A low pallet robot has a rocker on each side that joins a drive wheel to a caster. This upright wall holds the outer end of the rocker's pin and props the deck frame. 400 a year.

Distances are from the pin's axis.
- Pin: 22 mm, crosswise. It puts 3.5 kN on this wall, 7 kN over floor joints.
- Floor plate: 54 below. Deck frame: 87 above; its outer strip runs from 74 behind to 325 ahead.
- Welded to the inner face: a 20 mm cross beam, 148 to 168 ahead, and a 10 mm rib, 52 to 62 behind.
- A plate that keeps the pin sits on the outer face, with two M6 screws 28 above, 16 to either side.
- A stop button's 22 mm barrel ends within the wall's thickness, 270 ahead and 50 above. Its wires leave upward.
- A lamp cable passes 49 ahead and 65 above, in a grommet for a 20 mm hole.

The wall is a flat job in a welded frame, so it is laser cut from 6 mm S355, then drilled and tapped. At 7 kN the pin presses on 22 x 6 mm with 53 MPa, so the hole needs no boss.

The plate is 141 high and fills the gap between floor and deck frame. It runs from 68 behind the pin to 324 ahead, which supports nearly all of the frame's outer strip and takes in both cross members.

The stop button gets a notch 40 wide, open at the top. That leaves 9 mm on each side of the barrel and lets the wires rise. Its lower corners have a radius of 10, because the wall is cut to less than two thirds of its height there. The keeper's two M6 threads are cut straight into the plate, and the lamp cable has its 20 mm hole.

The model, in CadQuery:

```python
"""Pivot wall. Takes the rocker's pin, and runs on under the deck's front corner.

The origin lies on the floor under the drive wheel's axle. X points backward and Y up, so the pin's axis is at (-170, 90)."""

import cadquery as cq

PLATE, FLOOR_Z, WALL_TOP = 6, 30, 177
FLOOR_TOP = FLOOR_Z + PLATE
PIVOT_WALL_Y = (-494, -102)
HARNESS_Z = 155
LIGHT_LEAD_Y = -219
GROMMET_D = 20
STOP_Y = (-440, 430)
STOP_Z = 140
WHEEL_D = 180
AXLE_Z = WHEEL_D / 2
PIVOT_Y = -170
PIVOT_D = 22
KEEPER_Z = 118
KEEPER_SCREWS = 16

# room for the stop button
stop_room = (
    cq.Workplane("XY")
    .box(40, 2 * WALL_TOP - (STOP_Z - 18), PLATE, centered=(True, False, False))
    .edges("|Z")
    .fillet(10)
    .translate((STOP_Y[0], STOP_Z - 18, 0))
)

wall = (
    cq.Workplane("XY")
    .box(PIVOT_WALL_Y[1] - PIVOT_WALL_Y[0], WALL_TOP - FLOOR_TOP, PLATE, centered=False)
    .translate((PIVOT_WALL_Y[0], FLOOR_TOP, 0))
    .cut(stop_room)
    .faces(">Z")
    .workplane(origin=(0, 0, PLATE))
    .pushPoints([(PIVOT_Y, AXLE_Z)])
    .hole(PIVOT_D)
    .faces(">Z")
    .workplane(origin=(0, 0, PLATE))
    .pushPoints([(PIVOT_Y + j * KEEPER_SCREWS, KEEPER_Z) for j in (-1, 1)])
    .hole(6)
    .faces(">Z")
    .workplane(origin=(0, 0, PLATE))
    .pushPoints([(LIGHT_LEAD_Y, HARNESS_Z)])
    .hole(GROMMET_D)
)

result = wall
```
